A survey camera hangs in a drone's belly from two rails on rubber dampers. This part carries the camera and comes out with it.

- Datum: midway between the rails, on their lower faces; x right, y forward, z up.
- Rails: 14 × 56 mm at x = ±70, each with an M4 thread at y = 0. M3 nuts, 6.4 mm across corners, stand down from them at y = ±22.
- Camera: 120 × 67 × 45 mm, centred, top at z = -2.5. Its 1/4-20 thread is in the front face at z = -25.
- Rubber buffers face the camera's mounting from the front, at x = ±40, z = -30.5, with their tips at y = 37. They need a flat surface to meet, 2 mm off.
- Two screw heads stand down to z = 1 at x = 0, y = -12 and 10. All may move up 2.7 mm, until a flat stop above, 119 × 66.5 mm and centred at y = -1, takes the landing's 740 N.
- Way out: straight down with the camera, through an opening of 158 × 72 mm with 4 mm corner radii, centred at x = 0, y = 1.5.
- Load: 3 kg at 5.5 g, 162 N.
- 200 a year.

The camera's only thread is in its front face and the rails are above it, so the simplest carrier is an angle: a plate under the rails and a flange down the front. I cut it by laser from 1.5 mm 5052-H32, which takes a tight bend, and fold it once.

The plate is 154 mm wide. Four 7 mm holes drop over the M3 nuts and locate it; two 4.5 mm holes take M4 screws, so only two screws come out. A window of 100 × 42 mm clears the two screw heads above, which would otherwise stop the plate after 1 mm, and saves weight.

The flange reaches down to z = -38, past the buffers, and its front face lies at y = 35, which gives the 2 mm.

A 162 N load hangs 33.5 mm behind the flange: 5.4 N·m, or 94 MPa across the bend. Beside the window's front corners it is about 110 MPa, against a yield strength near 190.

The part in FreeCAD (millimetres):

```python
"""Camera cradle. Comes out with the camera: the dampers' nuts locate it on the rails, and two thumb screws hold it. Its flange has the hole for the 1/4-20 tripod screw.
The brief's datum lies at (0, 92, 16.5) here; the axes point the same way."""

import math

import FreeCAD as App
import Part
from FreeCAD import Vector

PLY_THIN = 3
CAMERA_Y = 92
DECK_Z = 36
CAMERA = (120, 67, 45)
CAMERA_TOP = 14
CRADLE_T, CRADLE_W, CRADLE_DROP, PEG_HOLE = 1.5, 154, 38, 7
DAMPER_H = 15
DAMPER_PITCH = 44
RAIL_X = 70
RAIL = (14, 56, 3)
DAMPERS = [(i * RAIL_X, CAMERA_Y + j * DAMPER_PITCH / 2) for i in (1, -1) for j in (-1, 1)]
DECK_UNDER = DECK_Z - PLY_THIN / 2
RAIL_Z = DECK_UNDER - DAMPER_H
CRADLE_Z, RAILS = RAIL_Z - RAIL[2], [(k * RAIL_X, CAMERA_Y) for k in (1, -1)]
CRADLE_REAR, CRADLE_FRONT = CAMERA_Y - CAMERA[1] / 2, CAMERA_Y + CAMERA[1] / 2
TRIPOD_Z, CRADLE_WINDOW = CAMERA_TOP - CAMERA[2] / 2, (0, CAMERA_Y - 2, 100, 42)
CRADLE_HOLES = [*((*at, PEG_HOLE) for at in DAMPERS), *((*at, 4.5) for at in RAILS)]


def point(y, z):
    return Vector(-CRADLE_W / 2, y, z)


# The bend's inner and outer arcs share one centre
bend_y, bend_z = CRADLE_FRONT - CRADLE_T, CRADLE_Z - 2 * CRADLE_T


def bend(radius):
    d = radius * math.sqrt(0.5)
    return Part.Arc(point(bend_y, bend_z + radius), point(bend_y + d, bend_z + d), point(bend_y + radius, bend_z)).toShape()


def lines(*points):
    return [Part.makeLine(a, b) for a, b in zip(points, points[1:])]


section = Part.Face(Part.Wire([
    *lines(point(CRADLE_REAR, CRADLE_Z - CRADLE_T), point(bend_y, CRADLE_Z - CRADLE_T)),
    bend(CRADLE_T),
    *lines(point(CRADLE_FRONT, bend_z), point(CRADLE_FRONT, CRADLE_Z - CRADLE_DROP),
           point(CRADLE_FRONT + CRADLE_T, CRADLE_Z - CRADLE_DROP), point(CRADLE_FRONT + CRADLE_T, bend_z)),
    bend(2 * CRADLE_T),
    *lines(point(bend_y, CRADLE_Z), point(CRADLE_REAR, CRADLE_Z), point(CRADLE_REAR, CRADLE_Z - CRADLE_T)),
]))
cradle = section.extrude(Vector(CRADLE_W, 0, 0))

for x, y, d in CRADLE_HOLES:
    cradle = cradle.cut(Part.makeCylinder(d / 2, CRADLE_T, Vector(x, y, CRADLE_Z - CRADLE_T)))

x, y, length, width = CRADLE_WINDOW
window = Part.makeBox(length, width, CRADLE_T, Vector(x - length / 2, y - width / 2, CRADLE_Z - CRADLE_T))
window = window.makeFillet(width / 3, [e for e in window.Edges if e.BoundBox.ZLength > CRADLE_T / 2])
cradle = cradle.cut(window)

cradle = cradle.cut(Part.makeCylinder(3.3, 5, Vector(0, CRADLE_FRONT, TRIPOD_Z), Vector(0, 1, 0)))

result = cradle
Part.show(result)
```
